Squeezed by the fingers, this part pulls the rope that shuts a manipulator's tong: it must draw in about 16 mm of rope within 29° of turn, against up to 325 N. It turns on a 6 mm pin, the datum, in a frame slot 12.2 mm wide; the rope comes from a guide 24 mm behind and 36 mm below the pin and ends in an eye 9 mm across and 2.3 mm thick with a 4 mm hole, while the hand holds a 28 mm bar that rises from 27.5 mm behind and 11 mm above the pin. A bought knob with an M6 stud 45 mm long must hold the lever shut by pressing on the slot's floor, whose top leans 20° forward and which lies, measured square to it, 13 mm behind the pin, and 80 are needed a year.

Rope travel sets the short arm. With the eye's pin 7 mm ahead of the pivot and 32 below it, 29° takes its distance to the guide from 31 to 47 mm, which is the 16 mm wanted. In mid travel the rope pulls at about 31 mm from the pivot and the fingers at about 76, so 325 N takes some 130 N of hand.

I mill the lever from 12 mm thick 6061-T6, which leaves 0.1 mm a side in the slot, and anodise it. Where the finger blade begins it is about 9 mm wide, and the fingers' pull bends it there to some 26 MPa.

The short arm's end is forked by a 2.5 mm slot, so the rope's eye sits in the middle and its pin is held on both sides. The knob's M6 thread runs right through the lever, 8 mm below the pivot, and leaves 2 mm of metal beside the pivot's hole. The short arm has only one 5 mm cross hole, 22.5 mm below the pivot: a second, 4 mm ahead of the pivot and 13 below it, would carry nothing and cut 2.7 mm into this thread. Screwed through, the stud meets the slot's floor and keeps the lever from opening.

CAD program (CadQuery, mm):

```python
"""Grip lever. The pivot is the origin."""

import math
import cadquery as cq

LEVER_THICK = 12
ROPE_EYE = (7, -32)
KNOB_ANGLE = -20
KNOB_OFFSET = 8
KNOB_THREAD = 6
EYE_SLOT, EYE_SLOT_END = 2.5, ROPE_EYE[1] + 6
CLIP_PIN_D = 4


def polar(r, angle, about=(0, 0)):
    return about[0] + r * math.cos(math.radians(angle)), about[1] + r * math.sin(math.radians(angle))


def outline(*corners):
    """A flat outline; a third number rounds that corner."""
    face = cq.Face.makeFromWires(cq.Wire.makePolygon([cq.Vector(c[0], c[1], 0) for c in corners], close=True))
    for x, y, r in (c for c in corners if len(c) > 2):
        corner = min(face.Vertices(), key=lambda v: math.hypot(v.X - x, v.Y - y))
        face = face.fillet2D(r, [corner])
    return face.outerWire()


def on_knob(along, across=0):
    """A point on the brake knob's axis, from the lever's pivot."""
    return polar(KNOB_OFFSET + across, KNOB_ANGLE - 90, polar(along, KNOB_ANGLE))


LEVER_HOLE = (5.5, -22.5)  # well below the knob's thread

profile = (
    cq.Sketch()
    .circle(8)
    .face(outline((-5, 5), (-7.5, -2), on_knob(-7, 4.5), (0.5, -18), (2, -37.5, 4), (12.5, -37, 4), (13, -19, 2.5), on_knob(17, 4.5), on_knob(17, -5), (12.5, 0, 3), (15, 12, 9), (26, 21, 6), (31, 22, 2),
                  (33, 29, 6), (78, 75, 3), (75.5, 82, 2), (-1, 9, 2)))
    .clean()
)
rim = profile.wires().val().offset2D(2.1)[0].offset2D(-2.1)[0]  # rounds the inside corners

lever = (
    cq.Workplane("XY")
    .add(rim)
    .toPending()
    .extrude(LEVER_THICK / 2, both=True)
    .faces(">Z")
    .workplane(origin=(0, 0, 0))
    .pushPoints([(0, 0)])
    .hole(6.05)
    .pushPoints([LEVER_HOLE])
    .hole(5)
    .pushPoints([ROPE_EYE])
    .hole(CLIP_PIN_D)
)

knob_end = cq.Plane(origin=(*on_knob(17), 0), xDir=(0, 0, 1), normal=(*polar(1, KNOB_ANGLE), 0))
lever = lever.cut(cq.Workplane(knob_end).circle(KNOB_THREAD / 2).extrude(-26))

# fork for the rope's swaged eye
fork = cq.Workplane("XY").box(20, 20, EYE_SLOT).translate((ROPE_EYE[0], EYE_SLOT_END - 10, 0))

result = lever.cut(fork)
```
